This shaft carries one propeller of a toy quadcopter at up to 6,750 rpm, with 0.0039 N m of torque and 0.39 N of lift, plus knocks on the blades. Heights in mm from the underside of the gear that drives it.

- Gear: plastic, bore 2.0, hub 0 to 6.3. The shaft must grip it and take lift from propeller to gear.
- Bushes: bore 2.0, at 7 to 9 and 21 to 23.
- Push-on retaining washer, bore 1.9, at 23 to 23.5.
- Propeller: bore 2.04 from 23.7 to a blind end at 31.5, with a flat 0.69 from the axis over its upper part, from about 27. A 1.2 mm screw crosses it at 30, square to the flat.
- No more than 0.9 may show below the gear.
- Outdoor use; 800,000 a year.

At 800,000 a year the shaft is headed from wire rather than turned from bar. Stainless 304 needs no plating outdoors.

A head 3 mm across and 0.6 mm thick sits under the gear and takes the lift. Above it, 4.5 mm of knurl at 2.08 mm bites into the 2.0 mm bore.

The journal is ground to 1.96 mm, a running clearance of 0.04 mm in the bushes. That diameter also leaves up to 0.35 mm of steel on each side of the 1.25 mm cross hole; a 1.5 mm shaft would leave barely 0.12 mm.

From 26.5 mm up, a flat 0.65 mm from the axis turns the propeller and sets its angle. The propeller's bore stops on the shaft's end at 31.5 mm, so both holes line up for the screw. The last 0.8 mm is tapered, so that side loads bear no further out than the edge of the cross hole.

The model, in build123d:

```python
"""Rotor shaft, its axis on z and the propeller's end up. The gear's underside is at z = -16, so each z here is 16 less than the brief's height."""

from build123d import *

GEAR_Z = -16
SHAFT_D = 1.96
SHAFT_TOP, SHAFT_HEAD_D, SHAFT_HEAD, KNURL_D, KNURL_LENGTH = 15.5, 3, 0.6, 2.08, 4.5
SHAFT_FLAT, SHAFT_FLAT_Z, SHAFT_TIP = 0.65, 10.5, 0.8  # the flat's distance from the axis, and where it starts; length of the tapered tip
CROSS_Z = 14
CROSS_HOLE_D = 1.25


def shaft_profile(journal):
    """Half the shaft's section: head, knurled seat for the gear, journal, and a tapered tip."""
    head, seat = GEAR_Z - SHAFT_HEAD, GEAR_Z + KNURL_LENGTH
    return [(0, head), (SHAFT_HEAD_D / 2 - 0.2, head), (SHAFT_HEAD_D / 2, head + 0.2), (SHAFT_HEAD_D / 2, GEAR_Z), (KNURL_D / 2, GEAR_Z), (KNURL_D / 2, seat),
            (journal / 2, seat + 0.2), (journal / 2, SHAFT_TOP - SHAFT_TIP), (journal / 2 - 0.25, SHAFT_TOP), (0, SHAFT_TOP)]


with BuildPart() as part:
    with BuildSketch(Plane.XZ):
        Polygon(*shaft_profile(SHAFT_D), align=None)
    revolve(axis=Axis.Z)
    with Locations((0, SHAFT_FLAT, SHAFT_FLAT_Z)):  # clocks and drives the propeller
        Box(SHAFT_D, SHAFT_D, SHAFT_TOP, align=(Align.CENTER, Align.MIN, Align.MIN), mode=Mode.SUBTRACT)
    with Locations((0, 0, CROSS_Z)):
        Cylinder(CROSS_HOLE_D / 2, 2 * SHAFT_D, rotation=(90, 0, 0), mode=Mode.SUBTRACT)

result = part.part
```
